The base of a mobile coffee counter needs a facing on its long sides that hides the frame and the castors' mountings and survives mops and shoes. The steel frame is 2,016 mm long and stands 112 to 1,012 above the floor. Its corner uprights have 3.3 mm pilot holes 979 either side of the middle, 399 up. The castors' wheels swing to within 11 mm of the frame's front plane. A wooden skirt overhangs in front, with its underside at 368 and the top of its bottom board at 386. Separate facings cover the short sides, starting 20.5 mm round each corner. Front and rear take the same piece, 200 a year.

Mops and shoes call for a surface that can't chip, so this is brushed 304 sheet, 1.5 mm thick. It is laser-cut, deburred by hand and folded twice.

The sheet runs from 73 to 412 mm above the floor, 339 high. It hangs 39 below the frame to cover the castors' upper parts and leaves the floor free for a mop. The top goes up behind the wooden skirt, so the two screws at 399 sit above the skirt's bottom board, out of sight. Two are enough for a sheet that carries only itself.

Both ends are folded back 20 mm round the frame's corners. The folds stiffen the ends, turn the cut edges away from legs and leave a 0.5 mm joint to the short sides' facings. All folds go inward to a flat back, so the wheels keep their 11 mm. The holes lie symmetrically, and one piece serves front and rear.

The sheet measures 2,018 between its folds. A welded and painted frame easily comes out 1 mm longer than its 2,016, and a sheet without play wouldn't go over it. Centred on a true frame, the sheet has 1 mm of play at each end. Its folds then stand 1 mm proud of the short sides' facings, and 1 mm clear of the skirt's bottom boards. With 4.2 mm screws, round 4.5 mm holes would allow only 0.3 mm of error over the 1,958 between the pilot holes. So the holes are level slots, 4.5 x 7 mm, which allow 2.8.

The part in build123d (millimetres):

```python
"""Plinth front."""

from functools import cache
from build123d import *

CLEAR = {2.5: 2.9, 3: 3.4, 4: 4.5, 5: 5.5, 6: 6.6, 8: 9}
FRAME_W = 2016
TUBE = 40
END_X = (FRAME_W - TUBE) / 2
PLINTH_Z, PLINTH_T, PLINTH_RETURN, PLINTH_SCREW_Z = (73, 412), 1.5, 20, 399
PLINTH_PLAY, PLINTH_SLOT = 2, 7  # between the folds, for a frame that comes out longer; length of the screws' slots


def outline(*corners, plane=Plane.XY):
    """A closed sketch through corners (x, y), (x, y, "c", chamfer) or (x, y, "r", radius)."""
    with BuildSketch() as shape:
        with BuildLine():
            Polyline(*[c[:2] for c in corners], close=True)
        make_face()
        for x, y, *edge in corners:
            if edge:
                corner = shape.vertices().sort_by_distance((x, y, 0))[0]
                (chamfer if edge[0] == "c" else fillet)(corner, edge[1])
    return plane * shape.sketch


PLINTH_SCREW = PLINTH_RETURN / 2 - 1  # off the upright's middle


@cache
def make_plinth_front():
    """Front and back alike. The inside of its face is y = 0, and the returns point to +Y. z = 0 is its lower edge, 73 above the floor."""
    t, half = PLINTH_T, (FRAME_W + PLINTH_PLAY) / 2
    with BuildPart() as sheet:
        extrude(outline((-half - t, PLINTH_RETURN), (-half - t, -t, "r", 2 * t), (half + t, -t, "r", 2 * t), (half + t, PLINTH_RETURN), (half, PLINTH_RETURN),
                        (half, 0, "r", t), (-half, 0, "r", t), (-half, PLINTH_RETURN)), PLINTH_Z[1] - PLINTH_Z[0], dir=(0, 0, 1))
        with BuildSketch(Plane.XZ):  # level slots
            with Locations(*[(s * (END_X - PLINTH_SCREW), PLINTH_SCREW_Z - PLINTH_Z[0]) for s in (-1, 1)]):
                SlotOverall(PLINTH_SLOT, CLEAR[4])
        extrude(amount=t, both=True, mode=Mode.SUBTRACT)
    return sheet.part


result = make_plinth_front()
```
